Please design the piece that drives the cam of a strain wave reducer from its input shaft, in the shoulder of a robot arm. The shaft is Ø22.01 and has a Ø25 shoulder, which is the datum. A flat 0.5 mm deep and 6 mm long is centred 3 mm from it.

The cam's back face lies 6 mm from the shoulder. The cam centres itself on the shaft, so your piece must not pull it aside. It is fitted later, from the front, with four M2.5 × 10 screws on a 29 mm circle at 45° to the flat; they reach 4.8 mm past its back face.

The reducer's thin cup leaves 49 mm across. The shoulder's peak of 74 N m comes down through 81:1 to 1.2 N m here, with about a quarter lost in the reducer, at up to 3,333 rpm, in grease. 150 a year.

The cam finds its centre on the shaft, so this ring only has to pass on torque. I give it a loose Ø22.04 bore and bond it with retaining compound against the shoulder. The torque is 1.2 / 0.011 = 109 N at the bore. The chamfers and the shaft's flat leave 325 mm² of bond, which carries 0.34 MPa. An M3 set screw on the flat backs up the bond.

The ring is 6 mm long, which fills the space from shoulder to cam and leaves 1.5 mm of metal on each side of the set screw's thread. At Ø35 there is about 2 mm of wall inside and outside the four M2.5 threads, and the piece stays well clear of the cup.

It is turned from C45, because steel holds such short, fine threads well. The four threads go right through. They and the radial one are drilled and tapped in a jig.

CAD program (CadQuery, mm):

```python
"""J2 cam hub. The shaft's shoulder is at z = 10, the cam's back face at z = 16, and the flat looks toward +x."""

import cadquery as cq

LEAD_IN = 0.4
TIGHT = 0.01
BONDED = 0.03  # play of a seat that takes retaining compound
SEAL_J2_OUT = (22, 30, 4)

shaft = SEAL_J2_OUT[0]
hub = 35
hub_end, start = 10, 16
screw_m, screw_pcd = 2.5, 29
set_screw_m = 3
hub_bore = shaft + TIGHT + BONDED

# Only drives the cam, which the shaft itself centres.
result = (
    cq.Workplane("XY", origin=(0, 0, hub_end))
    .circle(hub / 2)
    .circle(hub_bore / 2)
    .extrude(start - hub_end)
    .faces("|Z")
    .edges()
    .chamfer(LEAD_IN)
)

# Threads are plain.
cam_screws = (
    cq.Workplane("XY", origin=(0, 0, hub_end))
    .polarArray(screw_pcd / 2, 45, 360, 4)
    .circle(screw_m / 2)
    .extrude(start - hub_end)
)

# A hub's radial thread, toward +x, down to the flat.
depth = (hub - shaft) / 2 + 0.6
set_screw_hole = (
    cq.Workplane("YZ", origin=(hub / 2, 0, (hub_end + start) / 2))
    .circle(set_screw_m / 2)
    .extrude(-depth)
)

result = result.cut(cam_screws).cut(set_screw_hole)
```
